- The upright plate that carries one driven wheel of a shunter, inboard of its tyre.
- Datum: the axle's centre, 266.5 mm above ground.
- Above: welded under a plate 280 mm wide, whose underside is 272.4 mm up.
- Wheel side: an axle housing with a 129.85 mm spigot and a 200 mm flange, held by six M12 screws on a 170 mm circle.
- Other side: a gear motor that rides on the axle. Four rubber bushes, 30 mm in diameter and 38 long, on a 230 mm circle at 45°, hold its torque of up to 1,150 N m.
- Tyre load: 12 kN upward, 151 mm from the plate's middle plane, and up to 8 kN sideways at the ground.
- Keep 100 mm of ground clearance.
- 120 a year; wet and dirty.

Bending sets the thickness. At the top weld the tyre makes 12 × 0.151 + 8 × 0.539 = 6.1 kN m. A plate 280 mm wide and 38.1 mm thick has a section modulus of 67,700 mm³ and sees 90 MPa, and about as much beside the upper bush holes. That suits S355 and leaves room for shocks. The same thickness holds the bushes over their full length. Each takes 1,150 / 0.115 / 4 = 2.5 kN.

The lower end is a half circle of 140 mm radius. That leaves 10 mm of steel outside the bush holes and 126 mm under the plate.

The outline is plasma-cut, and the 130 mm seat and the bush holes are milled. This happens before welding, because the seat then locates the leg in the welding jig. Both kinds of bore have a 0.8 mm chamfer on the wheel side, where housing and bushes enter.

The part in FreeCAD (millimetres):

```python
"""Carrier leg, drawn lying flat. Its origin is the axle's centre, on the face toward the gear motor; y points up and z to the wheel."""

import math

import FreeCAD as App
import Part
from FreeCAD import Vector

T38 = 38.1
TYRE_D = 533
AXLE_Z = TYRE_D / 2
CARRIER_W = 280
CARRIER_TOP_Z = 577
CARRIER_UNDER_Z = CARRIER_TOP_Z - T38
TORQUE_BUSH = (12.2, 30, 18)
BARREL_SPIGOT = 130
BARREL_SCREWS = 170
GEAR_SCREWS = 230


def lead_in(part, d, size=0.5, ends=(0, -1)):
    """Chamfers the mouths of the bores of that diameter, at the lower end (0), the upper one (-1) or both."""
    rims = [e for e in part.Edges if isinstance(e.Curve, Part.Circle) and abs(2 * e.Curve.Radius - d) < 0.001]
    levels = sorted({round(e.Curve.Center.z, 3) for e in rims})
    heights = [levels[end] for end in ends]
    return part.makeChamfer(size, [e for e in rims if round(e.Curve.Center.z, 3) in heights])


def bores(d, pitch_d, count, start=0):
    """Cylinders through the plate, evenly spaced on a pitch circle."""
    angles = [math.radians(start + i * 360 / count) for i in range(count)]
    return [
        Part.makeCylinder(d / 2, T38, Vector(pitch_d / 2 * math.cos(a), pitch_d / 2 * math.sin(a), 0))
        for a in angles
    ]


half, top = CARRIER_W / 2, CARRIER_UNDER_Z - AXLE_Z
sides = Part.makePolygon([Vector(half, 0, 0), Vector(half, top, 0), Vector(-half, top, 0), Vector(-half, 0, 0)])
arc = Part.Arc(Vector(-half, 0, 0), Vector(0, -half, 0), Vector(half, 0, 0)).toShape()
leg = Part.Face(Part.Wire(sides.Edges + [arc])).extrude(Vector(0, 0, T38))

holes = [Part.makeCylinder(BARREL_SPIGOT / 2, T38)]
holes += bores(12, BARREL_SCREWS, 6)
holes += bores(TORQUE_BUSH[1], GEAR_SCREWS, 4, 45)
leg = leg.cut(holes)

for d in (BARREL_SPIGOT, TORQUE_BUSH[1]):
    leg = lead_in(leg, d, 0.8, [-1])

result = leg
Part.show(result)
```
